Analysts change the glass liner of a hot-running gas inlet after letting it cool, and they should open and close it with their fingers. The closure presses a round head, 14.6 mm across and 3 mm thick with a 12 mm stem above it, down onto the end of a tube with an outside thread M16 x 1, 7 mm long; helium at 7 bar pushes up over a 10 mm circle. Taking the tube's end as zero, there is room from 6 mm below to 5.4 mm above, where gas tubes leave the stem, and 28 mm across between heater leads; 2,000 a year are required.

Gas lifts the head with 0.7 x 78.5 = 55 N, which a finger-tight thread holds easily. Grip and height matter more.

The nut is turned from stainless 303, which cuts cleanly and withstands the heat, and its outside is knurled. At 24 mm across it leaves 2 mm to the leads on each side. Its height of 10 mm reaches from 5 mm below the tube's end to 5 mm above, just under the gas tubes.

Inside there are three steps. The M16 x 1 thread is 6.5 mm long, and five turns of it grip the tube. Above it, a 15 mm bore, 1.5 mm deep, surrounds the head's upper half. A 2 mm lip with a 12.4 mm hole passes the stem and bears on the head's rim. The edges are broken by 0.6 mm for the fingers.

When the lip meets the head, the thread still reaches 1.5 mm past the tube's end. A thread of 5 mm would stop level with it and leave no travel: with a head slightly thin or a bore slightly deep, the nut would jam on the tube and the head stay loose. Now the nut can follow the head down through all of the 1 mm of room below it. The 15 mm bore is the thread's core size, and its 1.5 mm under the lip lets the tool run out.

Stainless threads can seize on each other after heating, so this pair needs a trial.

CAD program (FreeCAD, mm):

```python
"""Insert nut. z = 0 is its open lower end, 5 mm below the tube's end, and z points up. Thread and knurl are left plain."""

import FreeCAD as App
import Part
from FreeCAD import Vector

# Outside and inside are steps (diameter, up to z), from z = 0 upward.
# The thread runs 1.5 past the tube's end, so that the lip presses the head down before the nut jams on the tube.
outside = [(24, 10)]  # knurled: fingers turn it
inside = [(16, 6.5), (15, 8), (12.4, 10)]
edge = 0.6

# The bore as (radius, z), upward
points = []
z0 = 0
for d, z1 in inside:
    points += [(d / 2, z0), (d / 2, z1)]
    z0 = z1

# The outside, downward, with its edges broken
d, end = outside[0]
points += [(d / 2 - edge, end), (d / 2, end - edge), (d / 2, edge), (d / 2 - edge, 0)]

section = Part.Face(Part.makePolygon([Vector(r, 0, z) for r, z in points + points[:1]]))
result = section.revolve(Vector(0, 0, 0), Vector(0, 0, 1), 360)
Part.show(result)
```
